A sliding bolt on a boat's deck holds down a sprung bait hopper. This part covers and guides the bolt. The datum is the deck surface on the centreline; distances are forward unless stated.

- Bolt plate: 23 mm wide, from -7.28 to 8.5 mm, top 8.3 mm high. It slides 4.6 mm forward and must be stopped at both ends.
- Bolt head: 8 mm wide, from -14.8 to 0.5 mm, rising to 21 mm.
- A 3.6 mm spring, 4.8 mm above the deck, pushes forward on this part at 13.4 mm with up to 4.8 N.
- The bolt's aft edge lifts with 14 N.
- Deck pegs: 4 mm diameter, 5.5 mm high, 30 mm to either side at 3 mm.
- Screws come up from below, 58 mm to either side at 3 mm; 2.9 mm tapping, sealed by O-rings.
- The folded carrying handle passes 10.7 mm above the deck, from 9.5 to 17.5 mm.
- Rain and sun. 20,000 a year.

The bolt needs a roof, two sides and two stops, and one ABS moulding with 2 mm walls gives them all. It is 158 x 25 mm and 10.5 mm high, just under the folded handle.

The roof's underside is 8.5 mm above the deck, 0.2 mm over the bolt plate, and takes the 14 N lift. Two ribs guide the plate with about 0.25 mm a side. The aft wall stops it at rest. The front wall backs the spring and stops the plate after 4.8 mm, 0.2 mm beyond its stroke.

An oval hood, 20 mm high and 1.7 mm thick, surrounds the bolt's head and ends behind the handle. The head moves in a slot 9 mm wide, open astern, whose front end stays just clear of it. The slot widens upward, so the mould's cavity can form it without a slide.

Two sockets drop over the deck pegs and set the position. The screws bite into posts under the roof, so no head shows. Ribs across these posts carry the clamp load past the O-rings.

The model, in CadQuery:

```python
"""Latch bridge."""

from math import radians, tan
import cadquery as cq

THIN = 2.0  # walls; the hood's are 0.85 of this
DRAFT = 1.5
PILOT = 2.3
BOSS_D = 6.0
PEG_X, PEG_D = 30, 4  # they locate the bridge
BRIDGE_HALF, BRIDGE_AFT, BRIDGE_FRONT, BRIDGE_H = 79, -9.5, 15.5, 10.5
BRIDGE_MID = (BRIDGE_AFT + BRIDGE_FRONT) / 2
BRIDGE_SCREW_X = 58
DOME_W, DOME_L, DOME_H = 17, 18, 20
BOLT_HALF = 11.5
NOSE_HALF = 4
HEAD_FRONT = 0.5
BOLT_TRAVEL = 4.6


def slope(angle):
    return tan(radians(angle))


def both(x):
    return [(x, 0), (-x, 0)]


def root_plane(root, tip, y=BRIDGE_MID):
    """Workplane at the root, facing the tip."""
    return cq.Workplane(cq.Plane((0, y, root), (1, 0, 0), (0, 0, 1 if tip > root else -1)))


def posts(spots, root, tip, d, draft=0.75):
    """Drafted round posts, d across at the tip."""
    height = abs(tip - root)
    wide = d / 2 + height * slope(draft)
    return root_plane(root, tip).pushPoints(spots).circle(wide).extrude(height, taper=draft)


def pad(spots, width, length, root, tip, draft, y=BRIDGE_MID):
    """Rectangular blocks that narrow from root to tip."""
    return root_plane(root, tip, y).pushPoints(spots).rect(width, length).extrude(abs(tip - root), taper=draft)


def bridge_body(inset=0):
    dome_y = BRIDGE_AFT + 0.6 + DOME_L / 2
    outline = (
        cq.Sketch()
        .rect(2 * (BRIDGE_HALF - inset), BRIDGE_FRONT - BRIDGE_AFT - 2 * inset)
        .vertices()
        .fillet(2.6 - inset)
    )
    body = (
        cq.Workplane("XY", origin=(0, BRIDGE_MID, 0))
        .placeSketch(outline)
        .extrude(BRIDGE_H - inset, taper=DRAFT)
    )
    if inset == 0:
        body = body.faces(">Z").edges().fillet(0.8)
    dome = (
        cq.Workplane("XY", origin=(0, dome_y, BRIDGE_H - THIN))
        .slot2D(DOME_L - 1.7 * inset, DOME_W - 1.7 * inset, 90)
        .extrude(DOME_H - BRIDGE_H + THIN - 0.85 * inset, taper=5)
    )
    return body.union(dome).faces(">Z").edges().fillet(6.5 - 0.85 * inset)


def bolt_slot():
    """The opening for the bolt's head; it widens upward."""
    front = HEAD_FRONT + BOLT_TRAVEL
    return pad([(0, 0)], 2 * NOSE_HALF + 1, 20.6, DOME_H + 1, -1, 0.75, y=front - 10)


def make_latch_bridge():
    roof, screws, pegs = BRIDGE_H - THIN, both(BRIDGE_SCREW_X), both(PEG_X)
    rib_length = BRIDGE_FRONT - BRIDGE_AFT - THIN
    pilots = root_plane(0, roof).pushPoints(screws).circle(PILOT / 2).extrude(roof)
    return (
        bridge_body()
        .cut(bridge_body(THIN))
        .union(pad(both(BOLT_HALF + 0.9), 1.3, rib_length, roof + 0.5, 0.3, 0.75))
        .union(posts(screws, roof + 0.5, 0, BOSS_D))
        .union(pad(screws, 1.3, rib_length, roof + 0.5, 0, 0.75))  # these ribs take the screws' clamp past the O-rings
        .cut(pilots)
        .union(posts(pegs, roof + 0.5, 0.3, PEG_D + 2.8))
        .cut(posts(pegs, 0, roof, PEG_D + 0.15))
        .cut(bolt_slot())
    )


result = make_latch_bridge()
```
